Loose rollers, 2.5 mm across, run in V grooves between a gripper finger and two fixed rails, and something on each end of the finger has to keep them from rolling out. The finger's end face is 12 mm wide and reaches from 4 mm below the groove line to 3 mm above it, with two M1.6 threads 6 mm apart, 1.9 mm below that line; the rails' faces stand 6.5 mm from the middle, and their 90° grooves are 3 mm wide at the mouth. The part travels along the grooves without touching them, two of them face each other across a gap of 4 mm between closed fingers, and 6,000 are needed a year.

At 6,000 a year a flat part is worth a die, so this is a blank of 304 strip, 1 mm thick, pierced and blanked in two stations.

A plain 12 mm plate would cover only the finger's half of each groove. So it has a pointed ear on each side that follows the V and reaches about 1 mm into the rail's groove. At the rail's face the ear is 2.4 mm high in a 3 mm mouth, so it runs clear of the flanks and still stands in the rollers' way.

The rest matches the finger's end, 12 x 7 mm. Corners are rounded 0.5 mm.

The two holes are countersunk 3 mm wide after blanking. A standard M1.6 head is 3 mm across, but its cone is reckoned to a sharp edge of up to 3.6 mm, so it can stand (3.6 - 3) / 2 = 0.3 mm proud. A countersink of 3.6 mm would sink it flush but leave only 0.1 mm of straight hole, and nothing here needs it: with 1 mm of plate and 0.3 mm of head on each finger, 1.4 mm stays free between them when closed.

CAD program (CadQuery, mm):

```python
"""End plate. Keeps the rollers in: its ears reach into the guides' grooves. Origin: on the raceway line, on the face that seats."""

import cadquery as cq

JAW_Z = 2                       # the fingers' jaw face
BASE_Z = 4                      # underside of the rails, and of the finger's 12 mm wide part
RACE_Z = 8                      # the line of the V grooves
FINGER_W = 12
FINGER_H = 9
PLATE_T, EAR_TIP, PLATE_R = 1, 7.7, 0.5
PLATE_SCREW_Y = 3
PLATE_SCREW_Z = 6.1
PLATE_HOLE, PLATE_SINK = 1.8, 3                     # for screws ISO 7046 M1.6

EAR_BASE = EAR_TIP - FINGER_W / 2
PLATE_SIDE = [(FINGER_W / 2, BASE_Z - RACE_Z), (FINGER_W / 2, -EAR_BASE), (EAR_TIP, 0), (FINGER_W / 2, EAR_BASE),
              (FINGER_W / 2, JAW_Z + FINGER_H - RACE_Z)]
PLATE_OUTLINE = [(way * u, v) for way in (1, -1) for u, v in PLATE_SIDE[::way]]

plate = (
    cq.Workplane("XY")
    .polyline(PLATE_OUTLINE)
    .close()
    .extrude(PLATE_T)
    .edges("|Z")
    .fillet(PLATE_R)
    .faces(">Z")
    .workplane(origin=(0, PLATE_SCREW_Z - RACE_Z, PLATE_T))
    .pushPoints([(-PLATE_SCREW_Y, 0), (PLATE_SCREW_Y, 0)])
    .cskHole(PLATE_HOLE, PLATE_SINK, 90)
)

result = plate
```
